Background: the sticks of a toy controller pass through windows in its face, and each gets its thumb piece afterwards, pushed on by hand.

Requirements:
- Datum: the lower end of the joint. From there the stick's stem, 3.8 mm across and narrowing to 3.74 mm near its top, runs 4 mm up.
- The stem's diameter may vary by 0.1 mm between mouldings; the piece must still hold.
- A thumb must push it any way with 2 N without slipping, and rest on top.
- It must take a 10 N sideways shove.
- Push-on assembly, without glue or tools.
- Two-plate mould, no slides.
- 400,000 a year, two per controller.

A plain press fit would be loose or split with a stem that varies by 0.1 mm. The bore is therefore 3.94 mm at the mouth and 3.88 mm at the floor, 0.14 mm over the stem's nominal size, and three sharp ribs stand 0.07 to 0.09 mm into the stem's surface. They crush to suit the stem, and still bite by at least 0.02 mm into one that is 0.1 mm under size. One that is 0.1 mm over size clears the bore by 0.04 mm, so only the ribs grip it. In a bore 0.1 mm narrower it would be 0.06 mm too big and jam all round: the plain press fit again. A cone at the mouth leads it in, and the bore's floor stops it at 4 mm.

For grip the tip flares from 5.8 mm at the foot to 8.2 mm, and ten notches cut its rim into a crown. The top is hollowed, so the thumb sits on the teeth and no thick lump of plastic is left to sink. A 1.3 mm floor remains over the stem.

It is 8.5 mm tall and moulded in ABS. The mould parts at the widest point, 5.4 mm up. From there the outside narrows both ways, so neither half has an undercut.

CAD program (CadQuery, mm):

```python
"""Stick tip."""

import cadquery as cq

PINCH = 0.2  # interference of the crush ribs, on the diameter: twice the tolerance of a moulding
SPIGOT_D = 3.8
SPIGOT_L = 4
TIP_FOOT_D, TIP_D, TIP_WIDEST, TIP_L, TIP_TEETH = 5.8, 8.2, 5.4, 8.5, 10


def turned(points):
    """An (r, z) outline turned about z."""
    return cq.Workplane("XZ").polyline(points).close().revolve(360, (0, 0, 0), (0, 1, 0))


def make_stick_tip():
    bore = SPIGOT_D / 2 + 0.07  # clears a stem 0.1 over size, so that only the ribs grip
    tip = turned([(bore, 0.3), (bore + 0.2, 0), (TIP_FOOT_D / 2, 0), (TIP_FOOT_D / 2 + 0.4, 3.2), (TIP_D / 2, TIP_WIDEST),
                  (TIP_D / 2 - 0.1, TIP_L), (TIP_D / 2 - 1.3, TIP_L), (TIP_D / 2 - 1.9, SPIGOT_L + 1.9), (0, SPIGOT_L + 1.3), (0, SPIGOT_L),
                  (bore - 0.03, SPIGOT_L)])
    # three sharp crush ribs with a lead-in grip the stem
    r = (SPIGOT_D - PINCH) / 2
    rib = (
        cq.Workplane("XY")
        .workplane(offset=0.4)
        .polyline([(r, 0), (r + 0.3, -0.3), (r + 0.3, 0.3)])
        .close()
        .extrude(SPIGOT_L - 0.4)
    )
    for i in range(3):
        tip = tip.union(rib.rotate((0, 0, 0), (0, 0, 1), i * 360 / 3))
    tip = tip.cut(turned([(0, 0.3), (bore, 0.3), (bore - 0.2, 1.3), (0, 1.3)]))
    notch = (
        cq.Workplane("YZ")
        .workplane(offset=1.5)
        .polyline([(-0.2, TIP_L - 1.5), (0.2, TIP_L - 1.5), (0.75, TIP_L + 0.1), (-0.75, TIP_L + 0.1)])
        .close()
        .extrude(TIP_D / 2)
    )
    for i in range(TIP_TEETH):
        tip = tip.cut(notch.rotate((0, 0, 0), (0, 0, 1), i * 360 / TIP_TEETH))
    return tip


result = make_stick_tip()
```
